A boat's bow ladder has two side members, 200 mm apart, and this is one of them; 300 a year. It hinges on an M8 bolt in a bracket 28.2 mm wide inside, with a 1.6 mm washer on each side, 41 mm above a foredeck that slopes down forward at 25°. The deck's rounded nose (radius 88 mm) ends 74 mm ahead of the hinge, measured along the slope. Lowered, the ladder carries four welded treads on a line 75° from horizontal. The first is 121 mm ahead of the hinge and 262 mm below it, and the others follow 305 mm apart. A rest against the hull supports the ladder between 57 mm and 140 mm down that line from the first tread. A 100 kg swimmer stands on any tread, in salt water.

The bracket's width less two washers leaves 25 mm, so the member is a 25 mm tube. Stainless 316 stands the salt and welds to the treads.

From the hinge the tube runs 34 mm along the deck, then turns 50° at a 65 mm radius to meet the line of the treads. This carries it about 40 mm clear of the nose. The straight part is 1,185 mm long and ends 57 mm past the lowest tread.

That tread hangs 775 mm below the rest. Of 1,000 N, cos 75° or 259 N acts across the line, 130 N on each member: 130 × 775 = 100 N m. With a 2.5 mm wall the section modulus is 906 mm³, which gives 111 MPa if both share the load. A climber's single foot, 100 mm wide and set against one member, has its middle 37.5 mm off centre and puts 69% on that member: 178 × 775 = 138 N m, or 152 MPa. Annealed 316 yields at about 205 MPa, so the tube holds.

The 8.2 mm hinge hole is drilled before bending, while the tube still lies straight. Behind it 18 mm of tube remain. One bend in one plane needs only a standard die.

CAD program (CadQuery, mm):

```python
"""Ladder stile. The hinge is the origin; x points aft along the sloping deck and z up, square to it, so both lie 25° off level and plumb."""

from math import cos, radians, sin
import cadquery as cq

LADDER_EYE = 8.2
STILE_D, STILE_WALL, STILE_TAIL, STILE_TOP, STILE_BEND, STILE_RADIUS, STILE_DROP = 25, 2.5, 18, 34, 50, 65, 1185


def polar(centre, radius, angle):
    return (centre[0] + radius * cos(radians(angle)), centre[1] + radius * sin(radians(angle)))


bend = (-STILE_TOP, -STILE_RADIUS)
knee = polar(bend, STILE_RADIUS, 90 + STILE_BEND)
path = (
    cq.Workplane("XZ")
    .moveTo(STILE_TAIL, 0)
    .lineTo(-STILE_TOP, 0)
    .threePointArc(polar(bend, STILE_RADIUS, 90 + STILE_BEND / 2), knee)
    .lineTo(*polar(knee, STILE_DROP, 180 + STILE_BEND))
)
stile = (
    cq.Workplane("YZ", origin=(STILE_TAIL, 0, 0))
    .circle(STILE_D / 2)
    .circle(STILE_D / 2 - STILE_WALL)
    .sweep(path)
)
eye = cq.Workplane("XZ").circle(LADDER_EYE / 2).extrude(STILE_D, both=True)

result = stile.cut(eye)
```
